Children fly this toy quadcopter into walls. A guard on each of its four drive pods has to meet the wall before the propeller does. Datum: rotor axis, x outward along the craft's diagonal, z from the floor.

- Propeller: 135 mm across, blades between z 49.5 and 58.5.
- Seat on the pod: a ledge at z 33.8 outside radius 10.9, over ±67 degrees. Inside the ledge stands the wall of the pod's open well, with a gap 5.4 mm wide where it crosses x. A 3.5 mm post with a 1.35 mm pilot stands at x 12.7, up to z 36.4. It takes a 1.7 x 5 mm screw for plastics with a 3.2 mm head. A keel, 1.15 mm wide and as high as the post, runs from it through the gap into the well. Two windows, 5.5 x 3 mm and 1.65 mm high, open at (7.1, ±8.3) from z 33.8.
- Room: at most 117 mm from the axis at 45 degrees to either side of x.
- A flat wall must stay 10 mm from the blades.
- Load: 2 N up or down anywhere on the guard.
- Light, and replaceable with one screwdriver.
- 400,000 a year.

Crash loads call for a plastic that bends and returns, so the guard is PP, injection moulded in one piece.

The rim is an arc of 80.5 mm radius about a point 11.5 mm outboard of the rotor. It spans 137 degrees, the side that can meet a wall. At 45 degrees to x it stands 22 mm beyond the blades. Its section is an ellipse, 3.3 mm wide and 4.8 mm high in the middle, slimmer at the ends, which finish in round knobs.

Three spokes dip under the propeller and rise to the rim. They are deeper than wide, 4.9 x 2.8 mm at the root, because the load is vertical. There 2 N x 77 mm / 6.6 mm³ gives 23 MPa, with one spoke taking it all.

The root fills the ledge. Two toes slide into the pod's windows and hold the inner edge down, so one screw into the post is enough.

The model, in build123d:

```python
"""Guard."""

import math
from build123d import *

SEAM = 33
WALL = 0.8
DRAFT, FINE_DRAFT = 1, 0.6  # on walls; on ribs, bosses and core pins
LEAD_IN = 0.3
CLEAR_D = 1.9
HEAD_BORE_D = 3.5
BOSS_D = 3.4
TUBE_D = 5.2
POD_TOP = 39.3
FLOOR = SEAM + WALL
GUARD_X, GUARD_R, GUARD_Z, GUARD_HALF_ARC, SPOKE_ANGLE = 11.5, 80.5, 48.5, 68.5, 45
RIM_MIDDLE, RIM_END, KNOB_D = (3.3, 4.8), (2.8, 3.3), 4.3
SPOKE_ROOT, SPOKE_TIP, SPOKE_BOW, SPOKE_DIP = (2.8, 4.9), (2.3, 3.6), 2.9, 7
ROOT_R, ROOT_INNER_R, ROOT_OUTER_R, ROOT_HALF_ARC, ROOT_SPOKE_ANGLE = 12.7, 11, 14.3, 66, 50
ROOT_Z = (FLOOR + POD_TOP) / 2
TONGUE_X, TONGUE_W, TONGUE_T = 8.5, 3, 1.3
PIP_D, PIP_R, POST_TOP, GUARD_SCREW_SEAT = 2.6, 12.9, 36.4, 38
TOE, TOE_AT = (5, 2.6, 1.6), (7.1, 8.3)  # the guard slides in, and two toes under the well's wall hold its root down


def polar(radius, angle, x=0):
    return (x + radius * math.cos(math.radians(angle)), radius * math.sin(math.radians(angle)))


def lean(height, draft=DRAFT):
    return abs(height) * math.tan(math.radians(draft))


def peg(d, z0, z1, x=0, y=0, draft=FINE_DRAFT):
    """A round boss or core pin, d across at z0, that narrows toward z1."""
    base = Plane((x, y, z0), z_dir=(0, 0, z1 - z0))
    if not draft:
        return Solid.make_cylinder(d / 2, abs(z1 - z0), base)
    return Solid.make_cone(d / 2, d / 2 - lean(z1 - z0, draft), abs(z1 - z0), base)


def pad(length, width, z0, z1, x=0, y=0, draft=DRAFT, radius=0):
    """A rectangular rib, block or pocket, length x width at z0, that narrows toward z1."""
    with BuildPart() as block:
        for z, less in ((z0, 0), (z1, 2 * lean(z1 - z0, draft))):
            with BuildSketch(Plane((x, y, z))):
                if radius:
                    RectangleRounded(length - less, width - less, radius)
                else:
                    Rectangle(length - less, width - less)
        loft(ruled=True)
    return block.part


def prism(corners, plane, thickness):
    """An outline drawn in a plane and extruded to both sides of it."""
    with BuildPart() as solid:
        with BuildSketch(plane):
            Polygon(*corners, align=None)
        extrude(amount=thickness / 2, both=True)
    return solid.part


def turned(profile, axis=Axis.Z, arc=360):
    """A solid of revolution from corners in the XZ plane."""
    with BuildPart() as solid:
        with BuildSketch(Plane.XZ):
            Polygon(*profile, align=None)
        revolve(axis=axis, revolution_arc=arc)
    return solid.part


def spoke_ends(way):
    """In plan, from the root to the rim; way is -1, 0 or 1."""
    return Vector(polar(ROOT_R, way * ROOT_SPOKE_ANGLE)), Vector(polar(GUARD_R, way * SPOKE_ANGLE, GUARD_X))


def spoke_height(share):
    return ROOT_Z + (GUARD_Z - ROOT_Z + SPOKE_DIP) * share ** SPOKE_BOW - SPOKE_DIP * share


def spoke(way):
    start, end = spoke_ends(way)
    along = (end - start).normalized()
    with BuildPart() as solid:
        for share in (0.012, 0.15, 0.3, 0.45, 0.6, 0.75, 0.87, 0.95, 1):
            width, height = (a + (b - a) * share for a, b in zip(SPOKE_ROOT, SPOKE_TIP))
            flare = 1.6 * max(0, share - 0.95) / 0.05
            with BuildSketch(Plane(start + (end - start) * share + Vector(0, 0, spoke_height(share)), x_dir=(0, 0, 1), z_dir=along)):
                Ellipse(height / 2, (width + flare) / 2)
        loft()
    return solid.part


def guard_root_plan():
    with BuildSketch(Plane.XY.offset(ROOT_Z)) as plan:
        with BuildLine():
            inner = ThreePointArc(*[polar(ROOT_INNER_R, way * ROOT_HALF_ARC) for way in (1, 0, -1)])
            corners = [(-ROOT_HALF_ARC, 0), (-ROOT_SPOKE_ANGLE - 7, 0.6), (-ROOT_SPOKE_ANGLE + 7, 0.6), (-ROOT_SPOKE_ANGLE + 12, -0.3), (-8, -0.2)]
            corners += [(-angle, more) for angle, more in reversed(corners)]
            Polyline(inner @ 1, *[polar(ROOT_OUTER_R + more, angle) for angle, more in corners], inner @ 0)
        make_face()
    return plan.sketch


def toe(way):
    (length, width, high), (x, y) = TOE, TOE_AT
    tip, heel, top = x - length / 2, x + length / 2, FLOOR + high
    return prism([(tip, FLOOR), (heel, FLOOR), (heel, top), (tip + 0.6, top), (tip, top - LEAD_IN)], Plane.XZ.offset(-way * y), width)


with BuildPart() as rim:
    for step in range(-4, 5):
        angle = GUARD_HALF_ARC * step / 4
        width, height = (a + (b - a) * (step / 4) ** 4 for a, b in zip(RIM_MIDDLE, RIM_END))
        with BuildSketch(Plane((*polar(GUARD_R, angle, GUARD_X), GUARD_Z), x_dir=(0, 0, 1), z_dir=(*polar(1, angle + 90), 0))):
            Ellipse(height / 2, width / 2)
    loft()
with BuildPart() as guard:
    extrude(guard_root_plan(), POD_TOP - ROOT_Z, dir=(0, 0, 1))
    fillet(guard.edges().group_by(Axis.Z)[-1], 0.5)
    extrude(guard_root_plan(), ROOT_Z - FLOOR, dir=(0, 0, -1))
    r = TUBE_D / 2
    add(turned([(0, FLOOR), (r - 0.05, FLOOR), (r, ROOT_Z), (r - 0.05, POD_TOP - 0.1), (r - 0.35, POD_TOP + 0.2), (0, POD_TOP + 0.2)]).moved(Pos(ROOT_R, 0)))
    # The tongue that reaches into the pod's well
    add(pad(TONGUE_W, TONGUE_W, ROOT_Z, ROOT_Z + TONGUE_T, draft=0).rotate(Axis.Z, 45).moved(Pos(TONGUE_X, 0)))
    add([peg(PIP_D, POD_TOP - 0.2, POD_TOP + 0.4, *polar(PIP_R, way * ROOT_SPOKE_ANGLE), draft=20) for way in (-1, 1)])
    add([toe(way) for way in (-1, 1)])
    add([spoke(way) for way in (-1, 0, 1)])
    add(rim.part)
    with Locations(*[(*polar(GUARD_R - 0.4, way * GUARD_HALF_ARC, GUARD_X), GUARD_Z) for way in (-1, 1)]):
        Sphere(KNOB_D / 2)
    add([peg(BOSS_D + 0.3, FLOOR, POST_TOP, ROOT_R), peg(CLEAR_D, POST_TOP, POD_TOP, ROOT_R, draft=0), peg(HEAD_BORE_D, POD_TOP + 1, GUARD_SCREW_SEAT, ROOT_R)], mode=Mode.SUBTRACT)
    # The post's socket is open toward the well
    add(prism([(ROOT_R, -BOSS_D / 2 - 0.1), (ROOT_R, BOSS_D / 2 + 0.1), (ROOT_R - TUBE_D, BOSS_D / 2 + 0.4), (ROOT_R - TUBE_D, -BOSS_D / 2 - 0.4)],
              Plane.XY.offset(FLOOR), 2 * (POST_TOP - FLOOR)), mode=Mode.SUBTRACT)

result = guard.part
```
